Two of these plates join a grapple's left shell to the link that keeps both shells in step. From the jaw pivot, outward and up, each holds a 100 mm hub at 0/0, a 133 mm tube at 116/55 and a 60 mm link pin at 39/−100; a 20 by 40 stop bar lies against it at −70 to −50 and 190 to 230. A 10 mm skin leaves the tube outward, falling 20 degrees. Ram pins of 60 mm must slide past at −90/60. From the grapple's middle, the link ends at 101 mm and a collar round each ram pin begins at 127. One plate takes 262 kN from the link pin and 44 kN from the stop bar, among rubble; 300 a year.

All the loads lie in one plane, so a flat plate does the job. There are 26 mm between link and collar; 20 mm of plate leaves room on both sides.

The link pin presses with 262 kN / (60 × 20) = 218 MPa. An ear of 55 mm radius keeps 25 mm of steel round its hole. Beside the hub as little as 10 mm of steel is left, so I use wear steel, whose high yield also helps against rubble.

The horn rises to 230 mm and has a notched seat, so the stop bar pushes on steel and not only on its weld. A hollow of 100 mm radius lets the ram pins pass with 4.2 mm to spare.

Holes for hub and tube and a slot for the skin locate the plate for welding. It also has a window of 76 by 40 mm. The outline is laser-cut; the pin hole is bored after welding, in line with its partner.

The model, in CadQuery:

```python
"""Lower lever."""

import math
import cadquery as cq

LOW_CRANK = (39, -100)  # the link's lower end, on the left shell
WELD_GAP = 0.4
TUBE_AT = (116, 55)
TUBE_D = 133
TUBE_GAP = 1.4
CHEEK_R = 77
BACK_SLOPE = 20
SKIN_T, SKIN_INSET = 10, 11
LEVER_T = 20
RIB_R = 92
LEVER_EAR_R = 55
HUB_R = 64
RIB_BELLY = 54
THROAT_R = 100
LOW_THROAT_AT = (-156, 66)  # the rod pins pass the lower levers here
HORN, STOP_W, STOP_H = (-50, 230), 20, 40
LEVER_WINDOW, LEVER_WINDOW_AT, GUARD_SLOPE = (76, 40, 6), (3, 138), 24
HUB_D = 100
PIN_D = 60


def polar(radius, angle, centre=(0, 0)):
    return centre[0] + radius * math.cos(math.radians(angle)), centre[1] + radius * math.sin(math.radians(angle))


def tangent(a, b):
    """Direction of the outward normal of the straight that runs anticlockwise from circle a to circle b."""
    return math.degrees(math.atan2(b[1] - a[1], b[0] - a[0]) - math.acos((a[2] - b[2]) / math.dist(a[:2], b[:2])))


def belt(*circles):
    """The outline of straights and arcs laid anticlockwise round circles (x, y, r); r = 0 is a corner, r < 0 a hollow."""
    first = circles[0]
    path = cq.Workplane("XY").moveTo(*polar(first[2], tangent(circles[-1], first), first))
    for before, here, after in zip(circles[-1:] + circles[:-1], circles, circles[1:] + circles[:1]):
        come, go = tangent(before, here), tangent(here, after)
        if here[2]:
            span = (go - come) % 360 if here[2] > 0 else -((come - go) % 360)
            path = path.threePointArc(polar(here[2], come + span / 2, here), polar(here[2], go, here))
        if after is not first:
            path = path.lineTo(*polar(after[2], go, after))
    return path.close()


def sharp(*points):
    return [(x, y, 0) for x, y in points]


BACK_NORMAL = 90 - BACK_SLOPE
SKIN_OUT = CHEEK_R - SKIN_INSET  # from the tube's axis to the skin's outer face
TUBE_SEAT = polar(-TUBE_GAP / 2, BACK_NORMAL, TUBE_AT)  # the holes are wide for hot-rolled tube, which the jig holds against the skin's side
HORN_SEAT = sharp(HORN, (HORN[0], HORN[1] - STOP_H), (HORN[0] - STOP_W, HORN[1] - STOP_H))
outline = belt((*TUBE_AT, RIB_R), *HORN_SEAT, (*LOW_THROAT_AT, -THROAT_R), (0, 0, RIB_BELLY), (*LOW_CRANK, LEVER_EAR_R))
pin = LOW_CRANK
thickness = LEVER_T

skin_slot = (
    cq.Workplane("XY")
    .box(RIB_R, SKIN_T + WELD_GAP, thickness, centered=(False, True, False))
    .rotate((0, 0, 0), (0, 0, 1), -BACK_SLOPE)
    .translate((*polar(SKIN_OUT - SKIN_T / 2, BACK_NORMAL, TUBE_AT), 0))
)

length, width, corner = LEVER_WINDOW
window = (
    cq.Workplane("XY")
    .box(length, width, thickness, centered=(True, True, False))
    .edges("|Z")
    .fillet(corner)
    .rotate((0, 0, 0), (0, 0, 1), -GUARD_SLOPE)
    .translate((*LEVER_WINDOW_AT, 0))
)

holes = (
    cq.Workplane("XY")
    .circle((HUB_D + WELD_GAP) / 2)
    .moveTo(*TUBE_SEAT)
    .circle((TUBE_D + TUBE_GAP) / 2)
    .moveTo(*pin)
    .circle(PIN_D / 2)
    .extrude(thickness)
)

plate = (
    outline.extrude(thickness)
    .union(cq.Workplane("XY").circle(HUB_R).extrude(thickness))
    .cut(holes)
    .cut(skin_slot)
    .cut(window)
)

result = plate
```
